A 550 g racing quadcopter lands hard on grass and asphalt, on one foot under each arm. The foot is stuck to the flat underside of the arm, which is 10.4 to 13.2 mm wide there. The lowest part of the craft's body hangs 8 mm below that face, can sink another 0.5 mm, and must not touch level ground. Weight matters. At 2,000 craft a year we need 8,000 feet.

Hard landings, sun and wet grass call for a weatherproof rubber, so the foot is moulded in EPDM. It is 10 mm high: the body needs 8.5 mm, and the rest is for the rubber to give.

It is 30 mm long and 13 wide, about as wide as the arm at its widest. The rounding of its top edge leaves a flat of 28 x 11 mm for the adhesive, which uses nine tenths or more of the arm's width over most of its length. The top stays closed and flat for that joint.

A solid block would weigh about 4.1 g. Two pockets in the sole, each 11.25 x 8 mm and 7.5 deep, save 2 x 79.5 x 7.5 mm³ of rubber, or 1.4 g. They leave 2.5 mm all round, between them and above them, an even wall that cures evenly and gives on landing. The pockets open downward, so a plain core forms them and the foot strips off without slides. Outer edges are rounded by 1 mm and the plan corners by 6 mm, so that little catches in grass.

CAD program (CadQuery, mm):

```python
"""Foot."""

import cadquery as cq

FOOT_H = 10
FOOT_L, FOOT_W, FOOT_R, FOOT_EDGE_R = 30, 13, 6, 1
FOOT_WALL, FOOT_POCKET_R = 2.5, 3.5  # two pockets in the sole

pocket_l, pocket_w = (FOOT_L - 3 * FOOT_WALL) / 2, FOOT_W - 2 * FOOT_WALL

pockets = (
    cq.Workplane("XY")
    .rarray(pocket_l + FOOT_WALL, 1, 2, 1)
    .rect(pocket_l, pocket_w)
    .extrude(FOOT_H - FOOT_WALL)
    .edges("|Z")
    .fillet(FOOT_POCKET_R)
    .faces(">Z")
    .edges()
    .fillet(FOOT_EDGE_R)
)

foot = (
    cq.Workplane("XY")
    .rect(FOOT_L, FOOT_W)
    .extrude(FOOT_H)
    .edges("|Z")
    .fillet(FOOT_R)
    .faces("|Z")
    .edges()
    .fillet(FOOT_EDGE_R)
    .cut(pockets)
)

result = foot
```
